Ten a year: the rubbing face of a chain tensioner in a closed, oiled chain case on an orchard robot.

The tensioner is a metal shoe with an upright wall, 7 mm thick and 40 mm long in the chain's direction. Take the wall's top edge on the chain side as datum. An 08B chain runs along that side, its middle 7.5 mm below the top; its link plates span 11 mm. Two M3 threads, 24 mm apart, enter the wall's top at mid-thickness. Above the top there are 10.5 mm to the case lid.

The chain runs at up to 0.36 m/s, in both directions. Driving forward, this is the slack strand and bears lightly. In reverse it is the taut strand: at the drive's peak torque it pulls with 4.4 kN and, with a worn chain and the shoe fully raised, bends about 20 degrees at each end of the shoe. So it can press with about 3 kN for short spells. The face will wear, and must be replaceable without changing the shoe.

Acetal slides well on oiled steel and spares the chain, so the wear goes into the cheap part. At ten a year it is milled from bar.

The face is 3 mm thick and reaches 15 mm down from the wall's top, past both sides of the chain, so it supports the full 11 mm across the link plates. Both ends are bevelled 3 mm at 45 degrees, because the chain enters from either side. That leaves 34 mm of flat.

In the worst reverse case, the taut chain presses only where it bends, at the two ends of the flat. Each end takes about 1.5 kN on two plate edges 1.5 mm thick. Acetal yields at about 65 MPa, so the corners crush and wear round until about 1,500/(2 x 1.5 x 65) = 7.7 mm of each bears the chain. Acetal also wears quickly while sliding under such a load, so long reversing shortens its life.

A 3 mm lip hooks over the shoe's top and takes two M3 screws through 3.4 mm holes. The screw heads stay out of the chain's way, and the lip carries the push along the strand. With the case off, replacing the slipper means two screws.

CAD program (build123d, mm):

```python
"""Chain slipper. Lines the shoe's wall, on whose face x = 0, and is screwed to its top by a lip."""

from build123d import *

UP, DOWN = Vector(0, 0, 1), Vector(0, 0, -1)
RIGHT = Vector(1, 0, 0)
REAR = Vector(0, 1, 0)
SIDES = (-1, 1)
CLEAR = {3: 3.4, 4: 4.5, 5: 5.5, 6: 6.6, 8: 9, 10: 11, 12: 13}
SHOE_W = 40
SHOE_WALL = 7
SLIPPER = (3, 15)
SLIPPER_LIP = 3
SLIPPER_SCREW = 12


def at(point, z=UP, x=None):
    """The place at a point whose z, and x if given, run along these directions."""
    z = Vector(z)
    x = x if x is not None else (REAR if abs(z.X) > 0.999 else RIGHT - z * z.X)
    return Location(Plane(Vector(point), x_dir=x, z_dir=z))


def outline(points, plane=Plane.XY):
    """A closed sketch through (u, v) or (u, v, corner radius)."""
    with BuildSketch(plane) as sketch:
        Polygon(*[p[:2] for p in points], align=None)
        for u, v, radius in (p for p in points if len(p) == 3 and p[2]):
            fillet(sketch.vertices().sort_by_distance((u, v, 0))[0], radius)
    return sketch.sketch


def pad(points, amount, plane=Plane.XY, mode=Mode.ADD):
    extrude(outline(points, plane), amount, dir=plane.z_dir, mode=mode)


def drill(spots, d, depth, way=UP):
    """Holes into a face that looks along way."""
    with Locations(*[at(p, way) for p in spots]):
        Cylinder(d / 2, depth, align=(Align.CENTER, Align.CENTER, Align.MAX), mode=Mode.SUBTRACT)


(t, width), half = SLIPPER, SHOE_W / 2
face = [(0, half), (-t, half - t), (-t, t - half), (0, -half)]
with BuildPart() as slipper:
    pad(face, width, Plane.XY.offset(-width))
    pad([*face, (SHOE_WALL, -half), (SHOE_WALL, half)], SLIPPER_LIP)
    drill([(SHOE_WALL / 2, s * SLIPPER_SCREW) for s in SIDES], CLEAR[3], SLIPPER_LIP, DOWN)

result = slipper.part
```
